The electrics of a walking exoskeleton ride in a backpack, on one carrier behind the spine. Positions are from the midline (left positive) and the floor, in mm.
- Spine behind the wearer: M5 threads at ±45; 1130, 1280, 1385.
- Two crossbars, same plane: M5 threads at ±68 and ±102; 1166, 1326.
- Shell: M4 screws pass through from the front at ±124; 1128, 1400. Inside it is 264 wide, from 1106 to 1478.
- Units held by M4: battery ±102; 1183, 1243. Computer ±49; 1364, 1420. Contactor (61, 1340), (115, 1324). Fuse holder (−13, 1340), (49, 1332). Converter −11, 47; 1296. Inertial sensor ±25; 1140.
- Power board, M3: −112, −24; 1275, 1345. Its live pins face the plate. An acetal guard, 100 x 94 and 1 mm thick, lies on the plate under its 8 mm standoffs, centred on the board.
- The battery, 2.7 kg and 190 x 96, lies flat over two of the lower crossbar's screws.
- A 4 mm lead passes through at (−95, 1374).
- Five a year.

Everything here bolts to one plane, so a flat plate does the job: 6061-T6, laser-cut, then drilled and tapped.

Thickness follows from the screws. At 5 mm an M4 thread is more than one diameter long, so every unit screws straight into the plate and no nuts are needed behind it. The M5 screws to spine and crossbars are countersunk; their heads take 2.9 mm and lie flush, which lets the battery sit flat over them.

The plate is 262 mm wide, which leaves 1 mm a side in the shell, and 327 mm high. The shell's screws pass through plain 4.5 mm holes.

The upper pair of windows, 61 x 50 mm, lets the lead through from front to rear. Two smaller pairs lie below; the guard shuts the one window that opens on to the power board's pins, and must be in place before the board is live. The top corners are cut off at 24 mm.

The part in build123d (millimetres):

```python
"""Rack. x runs to the left from the midline, y down from the lower edge (1116 above the floor), z to the rear from the face on the spine."""

from collections import namedtuple
from functools import cache
from build123d import *

CLEARANCE = {3: 3.4, 4: 4.5, 5: 5.5, 6: 6.6, 8: 9}      # ISO 273, medium
SUNK_HEAD = 2.24                                # ISO 10642: head over thread diameter
SPINE_W = 100
SPINE_FLANGE = 10
RACK_T, RACK_W, RACK_Z, RACK_TOP, RACK_CORNER = 5, 262, 1116, 1443, 24
RACK_WINDOWS = [(56, 117, 1355, 1405), (56, 93, 1264, 1308), (56, 93, 1131, 1153)]
RACK_ROWS = (1130, 1280, 1385)
BAR_ZS = (1166, 1326)
BAR_SCREWS = (-102, -68, 68, 102)
PACK_LUGS = [(x, z) for x in (-124, 124) for z in (1128, 1400)]
POWER_BOARD_AT = (-68, 1310)
POWER_BOARD_HOLES = (88, 70)
Unit = namedtuple("Unit", "w h d x z ears rows")
UNITS = {"Battery": Unit(190, 96, 92, 0, 1213, 204, (-30, 30)), "Computer": Unit(86, 70, 40, 0, 1392, 98, (28, -28)),
         "Contactor": Unit(40, 40, 52, 88, 1332, 54, (8,)), "Fuse holder": Unit(50, 18, 22, 18, 1336, 62, (4,)),
         "Converter": Unit(46, 36, 20, 18, 1296, 58, (0,)), "Inertial sensor": Unit(36, 30, 20, 0, 1140, 50, (0,))}
UP = (0, 0, 1)


def grid_of(w, h):
    return [(x * w / 2, y * h / 2) for x in (-1, 1) for y in (-1, 1)]


def spot(point, out):
    """The place of a hole or screw; out is the way from which it is drilled."""
    return Plane(origin=point, z_dir=out).location


def spots(points, z, out=UP):
    return [spot((x, y, z), out) for x, y in points]


def outline(*corners):
    """A closed figure through (x, y) or, with a rounded corner, (x, y, radius)."""
    with BuildSketch() as figure:
        with BuildLine():
            Polyline(*[c[:2] for c in corners], close=True)
        make_face()
        for x, y, *radius in corners:
            if radius:
                fillet(figure.vertices().sort_by_distance((x, y, 0))[0], radius[0])
    face = figure.sketch.face()
    return face if face.normal_at().Z > 0 else -face


def panel(x0, x1, y0, y1, radius=None):
    return outline(*[(x, y, radius) if radius else (x, y) for x, y in ((x0, y0), (x1, y0), (x1, y1), (x0, y1))])


def slab(figure, start, end, mode=Mode.ADD, plane=Plane.XY):
    """Extrudes a figure from start to end along the plane's normal."""
    extrude(plane.offset(start) * figure, end - start, dir=plane.z_dir, mode=mode)


def section(*corners):
    """Half section of a round piece from (diameter, z) or, with a chamfer, (diameter, z, chamfer)."""
    points = [Vector(c[0] / 2, 0, c[1]) for c in corners]
    rim = []
    for k, (point, corner) in enumerate(zip(points, corners)):
        near = (points[k - 1], points[(k + 1) % len(points)])
        rim += [point + (n - point).normalized() * corner[2] for n in near] if len(corner) > 2 else [point]
    return Face(Wire.make_polygon(rim))


def turned(*corners):
    return Solid.revolve(section(*corners), 360, Axis.Z)


def drill(tool, places):
    add([place * tool for place in places], mode=Mode.SUBTRACT)


@cache
def plain(d, depth):
    return turned((0, 0), (d, 0), (d, -depth), (0, -depth))


@cache
def countersunk(d, depth, above=0):
    """Placed at the top of the head, which may lie under the surface."""
    top = SUNK_HEAD * d
    return turned((0, above), (top + 2 * above, above), (CLEARANCE[d], (CLEARANCE[d] - top) / 2), (CLEARANCE[d], -depth), (0, -depth))


RACK_X = (SPINE_W - SPINE_FLANGE) / 2
RACK_HOLES = [(s * RACK_X, z) for s in (-1, 1) for z in RACK_ROWS]


def unit_holes(unit):
    return [(s * unit.ears / 2, s * y if len(unit.rows) == 1 else y) for s in (-1, 1) for y in unit.rows]


def rack_holes():
    """(x, height, diameter, tapped) of every hole that is drilled in the rack."""
    holes = [(x, z, CLEARANCE[5], False) for x, z in RACK_HOLES] + [(x, z, CLEARANCE[4], False) for x, z in PACK_LUGS]
    holes += [(x, z, CLEARANCE[5], False) for x in BAR_SCREWS for z in BAR_ZS]
    holes += [(unit.x + x, unit.z - y, 4, True) for unit in UNITS.values() for x, y in unit_holes(unit)]
    return holes + [(POWER_BOARD_AT[0] + x, POWER_BOARD_AT[1] + z, 3, True) for x, z in grid_of(*POWER_BOARD_HOLES)]


def rack_face():
    half, top, foot = RACK_W / 2, RACK_Z - RACK_TOP, 0
    with BuildSketch() as face:
        add(outline((-half, foot, 3), (half, foot, 3), (half, top + RACK_CORNER), (half - RACK_CORNER, top), (RACK_CORNER - half, top), (-half, top + RACK_CORNER)))
        for x0, x1, z0, z1 in RACK_WINDOWS:
            for s in (-1, 1):
                add(panel(s * x0, s * x1, RACK_Z - z1, RACK_Z - z0, 3), mode=Mode.SUBTRACT)
    return face.sketch.face()


with BuildPart() as rack:
    slab(rack_face(), 0, RACK_T)
    for x, z, d, _ in rack_holes():
        drill(countersunk(5, RACK_T) if d == CLEARANCE[5] else plain(d, RACK_T), spots([(x, RACK_Z - z)], RACK_T))

result = rack.part
```
